At the right front corner of a rack console's lid, next to the handle, an end cap must cover sheet edges and a screw tab. Sizes are from the centre line, forward of the lid's front edge, and up from the underside of the console's ears, which sit 0.8 above the rack unit's underside. The handle ends at a seam that starts 155 mm out at the lid's edge and runs inward 1.38 mm per millimetre forward. The bezel's top face is at height 28.9, with screw holes 148 out and 21 forward, and 182 out and 9 forward. Its front edge runs from 103 out and 32.5 forward, through 166 out and 28.5 forward, to 207 out and 6 forward. The tab is 18 wide, centred 169 out, reaches 12 forward, and with its nut stands up to height 31.4. The rack's rail has its inner face 218 out, and the corner moves past it when the drawer closes. A fascia below ends at height 18, the lid's top is at 42.9, and the rack unit's ceiling is at 43.7. It bears only knocks from handling. 3,000 a year.

Passing the rail sets the width: the side is about 216.3 mm out at its foot, 1.7 mm clear, and leans inward with 1 degree of draft. The front runs back toward the rail at a slant, so the outer end is only about 5 mm deep at the foot, and a radius of about 8 mm softens the corner where the slant starts.

The cap is a PC-ABS shell with 2 mm walls, moulded open at the bottom and toward the lid, so it drops over the tab and its nut. Two bosses stand on the bezel beside the tab, 1.3 mm from it at the closest, and take 3 mm thread-forming screws from below.

A gap of about 0.3 mm at the foot of the seam lets cap and handle be screwed on without forcing each other. The skirt ends at height 21, so it covers the bezel's edge and stays 3 mm above the fascia.

CAD program (CadQuery, mm):

```python
"""Right cap."""

import cadquery as cq

HEIGHT = 42.9
EAR_X = 240.3
SHEET = 1
LID_Z = 27.9
BED = LID_Z + SHEET  # top face of the bezel, on which the cap stands
WALL, DRAFT, SKIRT_Z, SLOPE, CROWN_R, BLEND, BROW = 2, 1, 21, 9, 220, 10, 1.2
SEAM, SEAM_SLOPE = 155, 49 / 35.5  # the seams start at the lid's edge and run inward by so much a millimetre
NOSE = -45
CAP_X, CAP_FRONT, LEG_X, LEG_Z = 216.5, [(92, -39.5), (168, -34.5), (230, 0)], 207.5, 9
CAP_SCREWS = [(148, -21), (182, -9)]


def prism(points, z, taper, inset=0, blended=()):
    plan = cq.Wire.makePolygon([cq.Vector(x, y, z) for x, y in points], close=True)
    if inset:
        plan = plan.offset2D(-inset, "intersection")[0]
    for x, y in blended:
        corner = cq.Workplane(obj=plan).vertices(cq.selectors.NearestToPointSelector((x, y, z)))
        plan = plan.fillet2D(BLEND - inset, corner.vals())
    return (
        cq.Workplane("XY", origin=(0, 0, z))
        .add(plan)
        .toPending()
        .extrude(HEIGHT + 1 - z, taper=taper)
    )


def crown(inset):
    """The top of handle and caps, which falls away from the lid."""
    return (
        cq.Workplane("YZ")
        .moveTo(4, HEIGHT - CROWN_R)
        .circle(CROWN_R - inset)
        .extrude(EAR_X, both=True)
    )


def brow(body):
    """The edges where the top meets the faces that look forward and lean back."""
    top = body.faces(">Z").edges().vals()
    front = body.faces().filter(lambda f: 0.05 < f.normalAt().z < 0.3 and f.normalAt().y < -0.4)
    return [e for e in front.edges().vals() if any(e.isSame(t) for t in top)]


def cap_front(inset=0):
    return prism([*CAP_FRONT, (CAP_FRONT[-1][0], 30), (CAP_FRONT[0][0], 30)], LEG_Z, SLOPE, inset, CAP_FRONT[1:2])


def cap_body(inset=0):
    rear, reach, seam = 10 if inset else 0, 40, SEAM + 0.2
    body = (
        prism([(seam - reach * SEAM_SLOPE, -reach), (CAP_X, -reach), (CAP_X, rear), (seam + rear * SEAM_SLOPE, rear)], LEG_Z, DRAFT, inset)
        .intersect(cap_front(inset))
        .intersect(crown(inset))
    )
    return body.newObject(brow(body)).fillet(BROW / 2 if inset else BROW)


room = cap_body(WALL)
shell = cap_body().cut(room)

# Bosses for 3 mm thread-forming screws, from the bezel up to the skin over the room
boss = (
    cq.Workplane("XZ")
    .polyline([(1.25, 0), (2.7, 0), (3, 18), (1.1, 18)])
    .close()
    .revolve(360, (0, 0, 0), (0, 1, 0))
)
for x, y in CAP_SCREWS:
    shell = shell.union(boss.translate((x, y, BED)).intersect(room))

# stands on the bezel
bezel = (
    cq.Workplane("XY", origin=(0, 0, LEG_Z))
    .moveTo(0, (1 + NOSE) / 2)
    .rect(2 * LEG_X, 1 - NOSE)
    .extrude(BED - LEG_Z)
)
shell = shell.cut(cap_front(WALL).intersect(bezel))

skirt = (
    cq.Workplane("XZ", origin=(0, 1, 0))
    .rect(EAR_X, SKIRT_Z, centered=False)
    .extrude(-NOSE)
)
result = shell.cut(skirt)
```
